- Guards the long end of a robot's brake lever from below, and stops its swing.
- Datum: the underside of a 20 mm wide rail with a 6.2 mm T-slot for M4 nuts, and the lever's centreline with the brakes off.
- The lever is 15 mm wide and hangs from 5 to 35 mm below the rail. It swings forward until its front edge, along the rail, is 115 mm from the datum.
- It lands on a rubber buffer about 14 mm long, 20 wide and 25 high, which the gate carries.
- Landing: up to 2.8 J, about 1 kN by estimate, whenever the brakes go on.
- A steel wheel bracket under the same rail has its edge 151 mm ahead of the datum.
- 20 a year; close to the floor.

The gate has to surround the lever's sweep and pass a knock into the frame. One strip of S355, 20 × 3 mm and bent to a hat, does both; zinc plating protects it near the floor.

The front leg's inner face is 129 mm ahead, which leaves room for the buffer. Its foot reaches 22 mm further and butts against the wheel bracket, so the knock doesn't rely on nuts gripping a slot. The rear leg stands 2.5 mm behind the resting lever. The crown passes 2 mm below it, and the 4.5 mm bends clear its corner.

The front leg is the weak point. Alone it would see about 18 N m at its root, and a 20 × 3 section yields fully at 16. The closed hat shares this with the rear leg; how well is to be tested on the first piece. Two 4.5 mm holes take the screws.

CAD program (CadQuery, mm):

```python
"""Lever gate. Guards the lever's long end, and carries the buffer that ends its swing.

Drawn upside down, with its length along y: the feet lie on z = 0, which is the rail's underside, and the crown is on top.
The origin is midway between the legs, 59.5 mm ahead of the resting lever's centreline."""

import cadquery as cq

CLEAR = {3: 3.4, 4: 4.5, 5: 5.5, 6: 6.6, 8: 9}
WHEEL_X = 215
BRACKET_X = (-64, 56)
LEVER_Z = (-35, -5)
LEVER_WIDTH = 15
GATE_SHEET, GATE_R, GATE_WIDTH, GATE_PLAY, GATE_FOOT, GATE_BOLT = 3, 4.5, 20, 2, 22, 16  # the lever's edge clears the gate's inside radius
GATE_X = (GATE_FOOT - WHEEL_X - BRACKET_X[0], LEVER_WIDTH / 2 + 2.5)  # its front foot butts against the wheel bracket

inside = GATE_X[1] - GATE_X[0]
height = GATE_PLAY - LEVER_Z[0]
length = inside + 2 * GATE_FOOT
screws_apart = inside + 2 * GATE_BOLT

inner, outer, top = inside / 2, inside / 2 + GATE_SHEET, height + GATE_SHEET
side = [
    (inner, height),
    (inner, 0),
    (length / 2, 0),
    (length / 2, GATE_SHEET),
    (outer, GATE_SHEET),
    (outer, top),
]


def bends(*corners):
    """Picks the edges across the strip at these corners, on both legs."""
    return lambda e: any(
        abs(abs(e.Center().y) - y) < 0.01 and abs(e.Center().z - z) < 0.01 for y, z in corners
    )


result = (
    cq.Workplane("YZ")
    .polyline(side + [(-y, z) for y, z in side[::-1]])
    .close()
    .extrude(GATE_WIDTH / 2, both=True)
    .edges("|X")
    .filter(bends((outer, GATE_SHEET), (inner, height)))
    .fillet(GATE_R)
    .edges("|X")
    .filter(bends((inner, 0), (outer, top)))
    .fillet(GATE_R + GATE_SHEET)
    .copyWorkplane(cq.Workplane("XY", origin=(0, 0, GATE_SHEET)))
    .pushPoints([(0, -screws_apart / 2), (0, screws_apart / 2)])
    .hole(CLEAR[4])
)
```
